Design a cover for a 2.4 GHz stub antenna on a drone's arm tip. It must let the signal through, keep rain off the connector and serve as a handhold when the arm is folded.

The antenna stands on a round aluminium foot, 21 mm across and 24 mm high. Taking the foot's top as zero, the antenna is 12 mm across and ends at 41.5 mm. Four M3 threads enter the foot's side at −7 mm, 90° apart. The cover may reach down as far as −24 mm, where the arm tip's lid begins.

A hand may push the top sideways with 50 N. The antenna has to be reachable for replacement. Quantity: 800 a year.

Metal would screen the antenna, so the cover is plastic. Acetal turns cleanly, takes no notice of rain and is tough enough for a handhold. At 800 a year it can come straight off the lathe.

The tube is 21 mm outside and 17.5 mm inside, which leaves 2.75 mm round the antenna. The closed top is 2 mm thick, its underside 1.5 mm above the antenna's tip. A push of 50 N makes about 4 MPa where the tube leaves its collar.

The lower end widens to a 25 mm collar, bored 21.2 mm to slip over the foot down to −12 mm. The step between the two bores rests on the foot's top, so the screws only hold the cover on. Four 3.4 mm holes at −7 mm take M3 screws, and removing them frees the antenna.

The part in FreeCAD (millimetres):

```python
"""Post; z runs up from the arm tube's axis, so the foot's top, the brief's zero, lies at z = 35."""

import math
import FreeCAD as App
import Part
from FreeCAD import Vector


def sin(degrees):
    return math.sin(math.radians(degrees))


def cos(degrees):
    return math.cos(math.radians(degrees))


def polar(radius, degrees):
    return radius * cos(degrees), radius * sin(degrees)


def circle_of(radius, count, first=0):
    return [polar(radius, first + k * 360 / count) for k in range(count)]


CLEAR = {2: 2.4, 2.5: 2.9, 3: 3.4, 4: 4.5}  # ISO 273 medium
LEAD_IN = 0.4
POST_D, POST_TOP, POST_BORE, COLLAR_D, COLLAR_LOW, COLLAR_HIGH, POST_PLAY = 21, 80, 17.5, 25, 23, 39, 0.2
FOOT_TOP = 35
POST_SCREW_Z = 28


def drilled(at, into, d, depth):
    return Part.makeCylinder(d / 2, depth, Vector(*at), Vector(*into))


POST_SCREW_WAYS = [(x, y, 0) for x, y in circle_of(1, 4, 45)]
POST_HOLES = [drilled((x * COLLAR_D / 2, y * COLLAR_D / 2, POST_SCREW_Z), (-x, -y, 0), CLEAR[3], 3) for x, y, _ in POST_SCREW_WAYS]

POST_ROOF, POST_EDGE = 2, 1.5

r, collar, seat = POST_D / 2, COLLAR_D / 2, (POST_D + POST_PLAY) / 2

# Half section (radius, z), from the inner end of the rounded top edge round to its outer end
points = [(r - POST_EDGE, POST_TOP), (0, POST_TOP), (0, POST_TOP - POST_ROOF),
          (POST_BORE / 2, POST_TOP - POST_ROOF), (POST_BORE / 2, FOOT_TOP), (seat, FOOT_TOP), (seat, COLLAR_LOW + LEAD_IN),
          (seat + LEAD_IN, COLLAR_LOW), (collar, COLLAR_LOW), (collar, COLLAR_HIGH - 1), (r, COLLAR_HIGH + 1), (r, POST_TOP - POST_EDGE)]
corners = [Vector(x, 0, z) for x, z in points]
middle = Vector(r - POST_EDGE + POST_EDGE * cos(45), 0, POST_TOP - POST_EDGE + POST_EDGE * sin(45))
edge = Part.Arc(corners[-1], middle, corners[0]).toShape()
profile = Part.Face(Part.Wire(Part.makePolygon(corners).Edges + [edge]))

post = profile.revolve(Vector(0, 0, 0), Vector(0, 0, 1), 360)
post = post.cut(POST_HOLES)

result = post
Part.show(result)
```
